The arm that closes a snap hook turns on this part, held in a fork. It must stay in for good without squeezing the fork's two cheeks together.

Measured along the hole from the fork's mid-plane, front negative:

- The fork's outer faces are at −13.75 and +13.75 mm, and its slot runs from −5 to +5.
- The hole is 6 mm from the front to +10.75, then 4.5 mm to the rear face, where a countersink opens to 7 mm.
- The arm's hub is 9.8 mm wide with a 6 mm bore, and swings through half a turn.
- Load: about 1.4 kN across the pin, shared by both cheeks.
- It goes in from the front. The front end should lie flush; the rear may stand out by 0.5 mm.
- Salt water, hosed down; 2,000 a year.

The stepped hole invites a shoulder rivet. The 5.97 mm shank stops with its shoulder at +10.75, and a 4.4 mm neck is riveted over into the countersink. Shoulder and head grip only the rear cheek, so riveting cannot pinch the fork.

In double shear the shank sees 1,400/(2 × 28) = 25 MPa. Strength is no issue, so I choose 316 for its ductility, which the neck needs, and its resistance to salt.

It is turned from bar. Before riveting, the neck stands 1.8 mm out of the cheek; afterwards the head is 7 mm across and 0.4 mm proud. A 1 mm long lead at the shoulder helps the pin through arm and cheeks. A 1.6 mm dimple in the flush front end centres the anvil.

The part in FreeCAD (millimetres):

```python
"""Hinge pin. A shoulder rivet, its neck toward +z: riveting cannot pinch the fork."""

import FreeCAD as App
import Part
from FreeCAD import Vector

EDGE = 0.4  # small chamfers and rounds
BODY_T = 26
BOSS_W = BODY_T + 1.5
PIN_HOLE, DIMPLE_D = 6, 1.6
NECK_HOLE, NECK_L, RIVET_D, PIN_LEAD = 4.5, 3, 7, 1  # the pin's shoulder and riveted neck in the rear cheek
PIN_D, NECK_D = PIN_HOLE - 0.03, NECK_HOLE - 0.1
PIN_END = BOSS_W / 2
PIN_SHOULDER, SINK = PIN_END - NECK_L, (RIVET_D - NECK_D) / 2
UPSET = 1.8  # the neck stands so far out before it is riveted
riveted = True

head = [(NECK_D / 2, PIN_END - SINK), (RIVET_D / 2, PIN_END), (RIVET_D / 2 - EDGE, PIN_END + EDGE), (0, PIN_END + EDGE)]
plain = [(NECK_D / 2, PIN_END + UPSET), (0, PIN_END + UPSET)]
profile = [
    (0, DIMPLE_D / 2 - PIN_END), (DIMPLE_D / 2, -PIN_END), (PIN_D / 2 - EDGE, -PIN_END),
    (PIN_D / 2, EDGE - PIN_END), (PIN_D / 2, PIN_SHOULDER - PIN_LEAD), (PIN_D / 2 - EDGE, PIN_SHOULDER),
    (NECK_D / 2, PIN_SHOULDER), *(head if riveted else plain),
]
outline = Part.makePolygon([Vector(x, 0, z) for x, z in profile + profile[:1]])
pin = Part.Face(outline).revolve(Vector(0, 0, 0), Vector(0, 0, 1), 360)

result = pin
Part.show(result)
```
